A sheet-metal chip case hangs beside a saw's tilting cradle and tilts with it. Please design the piece that joins them at each end. Seen from the end, count from the tilt axis: x to the right, z up.

The case's end wall, 2 mm steel, spans x -20.5 to 11. The cradle's plate begins at x 18 and has M6 threads at x 28, z -175 and -280. Their outer faces are flush. The joint is welded to the case and must unbolt from the cradle.

A fixed plate of 160 mm radius round the tilt axis lies just outside these faces; stay clear of it at every tilt. Case and a tugged hose come to about 150 N, shared by two ends. That is 600 pieces a year.

Since both faces are flush, a flat strap across the 7 mm gap is enough. It is 3 mm S235, laser cut, 52.5 mm wide and 125 mm high. Its share of the load is only 75 N, and 3 mm welds well to the 2 mm wall.

The strap runs from x -14.5 to 38, so it overlaps the case by 25.5 mm for the weld and the cradle by 20 mm for the bolts.

The fixed plate sets the upper edge. I stop at z -165, which is 5 mm outside its radius. That plate is round about the tilt axis, so the gap stays the same as the case swings.

The holes are 6.6 mm, 105 mm apart, and take up small errors from welding.

CAD program (CadQuery, mm):

```python
"""Case lug."""

import cadquery as cq

WALL = 3
CASE_X = (-20.5, 11)
CASE_BOLTS = [(28, -175), (28, -280)]

(x, upper), (_, lower) = CASE_BOLTS
x0, x1 = CASE_X[0] + 6, x + 10
z0, z1 = lower - 10, upper + 10

plate = (
    cq.Workplane("XZ")
    .moveTo((x0 + x1) / 2, (z0 + z1) / 2)
    .rect(x1 - x0, z1 - z0)
    .extrude(-WALL)
    .edges("|Y")
    .fillet(4)
)
holes = cq.Workplane("XZ").pushPoints(CASE_BOLTS).circle(6.6 / 2).extrude(-WALL)

result = plate.cut(holes)
```
